- Side member of an expanding pastry cutter: a cutting wheel at its foot, a hand grip on top.
- Datum: lower pivot centre, on the rear face.
- Pivot: a rivet's 3.9 mm tail passes through; its 5.0 mm shoulder seats on the rear face.
- A 4.4 mm pin slides on the centreline and must stop at 19 and 55.5 mm up.
- Wheel, 55 x 0.8 mm, in the centreline plane; axis 41.5 mm down, 3 mm behind the rear face. It turns on a 5.8 mm sleeve, 9.8 mm between heads. A rib on the sleeve, 3 mm long and 0.7 mm high, must be kept from turning.
- Grip: starts 70 mm up; 6 mm bore with side grooves, 9.4 mm across, 2.0 mm wide, 28 mm deep. A ferrule slot of 9.7 x 2.3 mm precedes it.
- 30 N down at the grip, 15 degrees above the table; the wrist balances it, so bending grows from the axle up.
- Washed by hand; 100,000 a year.

The grip's grooves call for a flat bar of 2 mm strip, and 9.5 mm of width fits between the sleeve's heads. Bending is worst at the slot's top, 97 mm from the axle: 30 × cos 15° × 97 = 2.8 N m on two 2.5 mm webs, about 840 MPa. That needs hardened steel, so I use 420 stainless, formed soft in a progressive die and then hardened to 52 HRC.

The foot is curled back into a 6 mm eye, an inside radius of 1.5 thicknesses. The curl stops at 290 degrees, and the gap takes the sleeve's rib. A 4.2 mm fork clears the wheel's rim by about 1.7 mm. Below it a sawn 1 mm slit guides the disc at the hub.

The slot is 4.5 mm wide, and its ends are the stops. The top runs into the grip at full width, with no notch at the mouth. Two shallow barbs on each edge give the glue a hold, and the tip tapers for driving in.

The part in CadQuery (millimetres):

```python
"""Outer arm."""

import cadquery as cq

HOLE, PIVOT_HOLE = 4.5, 5.1  # the slot, M4 clearance; the hole for the pivot rivet's shoulder in the parts behind this arm
PLAY = 0.1
PIVOT_PIN = PIVOT_HOLE - PLAY
CORNER_R = 1
ARM_W = 9.5
ARM_T = 2
SLOT_LOW, SLOT_HIGH = 19, 55.5  # centres of the slot's ends, which are the stops; wide open, the frame is shut by pressing beside the pivots
AXLE_DROP = 41.5
FORK_W, FORK_R, FORK_ROOT, FORK_TAPER, FORK_TIP, FORK_TIP_R = 4.2, 2, 12.5, 30.5, 33.5, 1.2
EYE_BORE = 3 * ARM_T
EYE_CURL = 290
SLIT, SLIT_TOP = 1, 31.5
TANG_L, TANG_TIP, TANG_LEAD = 28, 4, 0.75  # as wide as the arm, which bends most where it enters the wood
BARBS, BARB_PITCH, BARB_LAND, BARB_DEPTH, BARB_R = 2, 6, 2, 0.8, 0.5
SEAT = 0.5  # the ledge on which a rivet's shoulder bears
TAIL_HOLE = PIVOT_PIN - 2 * SEAT
FERRULE_AT = 69.5
FERRULE_T = 0.5
NECK_AT = FERRULE_AT + FERRULE_T


def plate(corners):
    body = cq.Workplane("XY").polyline([c[:2] for c in corners]).close().extrude(ARM_T)
    for x, y, r in corners:
        if r:
            body = body.edges(cq.selectors.NearestToPointSelector((x, y, ARM_T / 2))).fillet(r)
    return body


def both_sides(right):
    return right + [(-x, y, r) for x, y, r in reversed(right) if x]


def tang():
    half, tip, side = ARM_W / 2, NECK_AT + TANG_L, []
    for k in range(BARBS, 0, -1):
        start = tip - TANG_TIP - k * BARB_PITCH
        barb = start + BARB_PITCH - BARB_LAND
        side += [(half, start, 0), (half - BARB_DEPTH, barb, BARB_R), (half, barb, 0)]
    return both_sides(side + [(half, tip - TANG_TIP, CORNER_R), (half - TANG_LEAD, tip, BARB_R)])


OUTER_TOP = tang()
FORK = both_sides([(0, -FORK_TIP, FORK_TIP_R), (FORK_W / 2, -FORK_TAPER, FORK_R), (FORK_W / 2, -FORK_ROOT, FORK_R)])

slot = (
    cq.Workplane("XY")
    .center(0, (SLOT_LOW + SLOT_HIGH) / 2)
    .slot2D(SLOT_HIGH - SLOT_LOW + HOLE, HOLE, 90)
    .extrude(ARM_T)
)
tail_hole = cq.Workplane("XY").circle(TAIL_HOLE / 2).extrude(ARM_T)

# the end is curled back into an eye
eye = (
    cq.Workplane("XZ", origin=(0, -AXLE_DROP, 0))
    .rect(ARM_W, ARM_T, centered=(True, False))
    .revolve(EYE_CURL, (0, -EYE_BORE / 2, 0), (1, -EYE_BORE / 2, 0))
)

# the slit that guides the wheel
slit = (
    cq.Workplane("XZ", origin=(0, -SLIT_TOP, 0))
    .rect(SLIT, 2 * (EYE_BORE + 2 * ARM_T))
    .extrude(AXLE_DROP)
)

result = (
    plate([(-ARM_W / 2, -AXLE_DROP, 0), (ARM_W / 2, -AXLE_DROP, 0), *OUTER_TOP])
    .cut(plate(FORK))
    .cut(slot)
    .cut(tail_hole)
    .union(eye)
    .cut(slit)
)
```
